The fork carriage of a stacker runs on rollers inside two channel rails and goes in from above, through a mouth in the 20 mm cap on each rail. Once it is in, something must close that mouth and carry the end buffer.

Datum: the channel's flange tips and its centre line. The mouth reaches from 0 to 45 mm in, and 45 mm either side of the centre line. The cap has M8 threads 83 mm in, 30 mm either side. The carriage's roller is 24 mm wide with its middle 27 mm in. The buffer is rubber, 20 mm in diameter and 10 high, on an M6 × 10 stud, and must land on that roller.

The lifting ram ends its stroke at the same moment, so the stop only meets a carriage coasting at 0.14 m/s. It must come off for service. Two per truck, 600 a year.

Coasting at 0.14 m/s, the carriage would rise only 0.14² / (2 × 9.81) = 1 mm further by itself. So this is a cover with a buffer, not a structural stop, and a flat plate on two screws is enough.

It is laser-cut from 10 mm S355, drilled, tapped and powder-coated. Ten millimetres holds the whole length of the buffer's stud in thread.

The plate is 105 × 100 mm. Across the mouth's 90 mm it bears 5 mm on the cap at each side, so it can't be pressed down into the opening. A blow from below goes to the screws. The screws pass through 9 mm holes, 22 mm from the far edge.

The buffer's thread is 29 mm in. The rubber then covers 19 to 39 mm, all of it on the roller, which spans 15 to 39. Corners are rounded to 8 mm.

The model, in CadQuery:

```python
"""Carriage stop. Its rubber buffer meets the carriage's roller just as the lifting ram ends its stroke, so it never takes the ram's force.

Drawn in the truck's coordinates: the channel's flange tips lie at x = 179, with "in" toward +x, and its centre line at y = -205. z = 0 is the middle of the plate's thickness.
"""

import cadquery as cq

RAIL_D = 120
RAIL_W = 60
RAIL_GAP = 6
MAST_Y, OUTER_X = -205, 305
RAIL_REAR, RAIL_FRONT = MAST_Y + RAIL_D / 2, MAST_Y - RAIL_D / 2
INNER_X = OUTER_X - RAIL_W - RAIL_GAP
STOP_T = 10
STOP_SCREWS = [(262, -175), (262, -235)]
BUFFER_AT = (208, MAST_Y)
CLEARANCE = {3: 3.4, 4: 4.5, 5: 5.5, 6: 6.6, 8: 9, 10: 11, 12: 13.5, 16: 17.5}


def box(u0, u1, v0, v1, thickness, radius):
    """A plate with rounded corners, centred on z = 0."""
    return (
        cq.Workplane("XY", origin=(u0, v0, 0))
        .box(u1 - u0, v1 - v0, thickness, centered=(False, False, True))
        .edges("|Z")
        .fillet(radius)
    )


stop = (
    box(INNER_X - RAIL_W, STOP_SCREWS[0][0] + 22, RAIL_FRONT + 10, RAIL_REAR - 10, STOP_T, 8)
    .faces(">Z")
    .workplane(origin=(0, 0, 0))
    .pushPoints(STOP_SCREWS)
    .hole(CLEARANCE[8])
    .pushPoints([BUFFER_AT])
    .hole(6)
)

result = stop
```
